Design the step of a folding ladder whose rungs pivot at both ends and fold into the rails.

Measure from the rung's middle. The pivots are 6 mm steel pins, running front to back, at 135 mm each way. The rails' faces are at 119 mm. Each end carries a brass thimble, 22 mm outside and 18 mm in the bore, with its mouth at 118 mm. From the pivot outward the bore closes in as a ball of 9 mm radius, down to a floor 6.7 mm beyond the pivot. The pin passes through thimble and rung.

Folded, the rung lies in a chamber 25 mm wide.

It must bear 1.5 kN at the middle without breaking. In use a 1,000 N climber may stand close to one end, and the open stop can then add 27 Nm there. Shoes and hands touch it, indoors. We build 500 a year.

At the middle, 1,500 N on a 270 mm span gives 101 Nm. A 24 mm round sees 75 MPa, which straight-grained ash takes with a quarter in hand, and it leaves 0.5 mm each side in the chamber. Bending falls off toward the ends, so the rung tapers in a slight belly to 22 mm, level with the thimbles.

The tenons are 17.9 mm, a glue line under the bore. At the shoulder, 17 mm from the pivot, the climber's 17 Nm and the stop's 27 Nm add up to 44 Nm, or 78 MPa, which ash still takes. Each tenon ends 6.5 mm past the pivot, rounded to follow the bore, with a flat about 12 mm across that takes the lathe centre.

It is turned end for end, and both 6.1 mm pin holes are drilled in one jig, so that all rungs have the same span. Varnish stops at the shoulders, to leave bare wood for the glue.

The part in FreeCAD (millimetres):

```python
"""Rung."""

import math

import FreeCAD as App
import Part
from FreeCAD import Vector

WIDTH = 318
POLE_R = 40
CLEAR = WIDTH - 2 * POLE_R
RUNG_MID_D = 24
RUNG_END_D = 22
RUNG_HOLE_D = 6.1  # through ferrule and tenon
PIVOT_X = 16  # behind the flat face
SPAN = CLEAR + 2 * PIVOT_X
FERRULE_L = PIVOT_X + 1  # from its mouth to the pivot
FERRULE_BORE = 18
TENON_D = FERRULE_BORE - 0.1  # a glue line
TENON_TAIL = 6.5  # beyond the pivot

r, shoulder = TENON_D / 2, SPAN / 2 - FERRULE_L
end, flat = SPAN / 2 + TENON_TAIL, math.sqrt(r**2 - TENON_TAIL**2)
mid_x = SPAN / 2 + TENON_TAIL / 2
mid_z = math.sqrt(r**2 - (TENON_TAIL / 2) ** 2)


def turned(profile):
    """The solid of a closed profile turned about the X axis."""
    face = Part.Face(Part.Wire([curve.toShape() for curve in profile]))
    return face.revolve(Vector(0, 0, 0), Vector(1, 0, 0), 360)


tenon = turned(
    [
        Part.LineSegment(Vector(-end, 0, 0), Vector(-end, 0, flat)),
        Part.Arc(
            Vector(-end, 0, flat), Vector(-mid_x, 0, mid_z), Vector(-SPAN / 2, 0, r)
        ),
        Part.LineSegment(Vector(-SPAN / 2, 0, r), Vector(-shoulder, 0, r)),
        Part.LineSegment(Vector(-shoulder, 0, r), Vector(-shoulder, 0, 0)),
        Part.LineSegment(Vector(-shoulder, 0, 0), Vector(-end, 0, 0)),
    ]
)
hole = Part.makeCylinder(
    RUNG_HOLE_D / 2,
    2 * RUNG_MID_D,
    Vector(-SPAN / 2, -RUNG_MID_D, 0),
    Vector(0, 1, 0),
)
tenon = tenon.cut(hole)

left, right = Vector(-shoulder, 0, RUNG_END_D / 2), Vector(shoulder, 0, RUNG_END_D / 2)
barrel = turned(
    [
        Part.LineSegment(Vector(-shoulder, 0, 0), left),
        Part.Arc(left, Vector(0, 0, RUNG_MID_D / 2), right),
        Part.LineSegment(right, Vector(shoulder, 0, 0)),
        Part.LineSegment(Vector(shoulder, 0, 0), Vector(-shoulder, 0, 0)),
    ]
)

result = barrel.fuse([tenon, tenon.rotated(Vector(0, 0, 0), Vector(0, 0, 1), 180)])
Part.show(result)
```
